- What it does: carries the bearings of a swinging suspension arm on a driverless carrier, and joins them to the arm.
- The arm is 12.7 mm structural steel plate with a 40 mm bored hole. The boss stays in it for good. Datum: the plate's middle plane and the hole's axis.
- Two flanged bushes of oil-impregnated bronze go in, one from each end: 20 mm inside, 24 outside, 16 long in the bore, with a flange 2 thick and 30 across.
- The flanges run between two fixed seats, whose faces stand 20.2 mm either side of the datum plane.
- Load: 3.1 kN across the axis. Each arm carries a swivel caster with up to 1.9 kN on it, whose wheels stand up to 28 mm outside the datum plane when they turn crosswise. Half of the arms also carry a drive wheel, whose middle is 45 mm outside the datum plane, with up to 1.8 kN on it. Both tilt the boss on its pin. The arm swings 3° each way.
- The bushes must line up once the boss is in the arm.
- 800 a year; dry, dusty halls.

The seats are 40.4 apart. Two flanges take 4, and I leave 0.2 mm of play at each side, so the boss is 36 long. The two 16 mm bushes then leave 4 mm free between them. Each takes half of the 3.1 kN, 1,550 N. Their middles are 20 mm apart, so the tilt from drive wheel and caster adds (1,800 × 45 + 1,900 × 28) / 20 = 6,710 N to the outer one. That one carries 8,260 / (20 × 16) = 25.8 MPa on a 20 mm pin.

Oil-impregnated bronze is good for about 10 MPa in motion, so these bushes would wear out early. Solid bronze is good for about 25 MPa, which is still too little, and would need regreasing. Before the arms are built, the bushes must be changed for flanged steel ones lined with PTFE, which run dry and are good for about 80 MPa at so slow a swing. They are 20 mm inside, 23 outside and 15 long in the bore, with a flange 1.5 thick, so the boss must be reamed to 23 instead of 24 and be 37 long instead of 36. Their middles are then 22 mm apart, and the outer one carries (1,550 + 134,200 / 22) / (20 × 15) = 25.5 MPa.

It is turned from S235 bar, which welds readily to the plate. One part of the outside is 39.8 mm and slips into the 40 hole. The rest is 44 mm, and its shoulder stops against the plate's face. The welder therefore needs no gauge for depth, and the boss ends up centred on the plate.

The wall round the bushes is 7.9 mm at its thinnest. Welding still pulls the bore, so it is reamed to size afterwards, through both ends at once. The program shows the bore as reamed; it is turned 0.3 under size first, so that the reamer has metal to cut. That puts the bushes in line. All end edges are broken by 0.5 to lead the bushes in.

The part in FreeCAD (millimetres):

```python
"""Pivot boss."""

import FreeCAD as App
import Part
from FreeCAD import Vector

PLATE_T = 12.7
LEAD_IN = 0.5
BOSS_D = 40
BOSS_SHOULDER_D = 44
BOSS_L = 36
BUSH_D = 24


def turned(profile):
    """The half section of a turned piece from its corners (radius, z)."""
    points = [Vector(r, 0, z) for r, z in profile]
    return Part.Face(Part.makePolygon(points + points[:1]))


def sleeve(bore, outside, z0, z1, edge=LEAD_IN):
    """The corners of a ring with all edges broken."""
    r, R = bore / 2, outside / 2
    return [(r + edge, z0), (R - edge, z0), (R, z0 + edge), (R, z1 - edge), (R - edge, z1), (r + edge, z1), (r, z1 - edge), (r, z0 + edge)]


BOSS = [*sleeve(BUSH_D, BOSS_D - 0.2, -BOSS_L / 2, BOSS_L / 2)[:3], (BOSS_D / 2 - 0.1, PLATE_T / 2), (BOSS_SHOULDER_D / 2, PLATE_T / 2),
        *sleeve(BUSH_D, BOSS_SHOULDER_D, -BOSS_L / 2, BOSS_L / 2)[3:]]

part = turned(BOSS).revolve(Vector(0, 0, 0), Vector(0, 0, 1), 360)

result = Part.makeSolid(part.Shells[0])
Part.show(result)
```
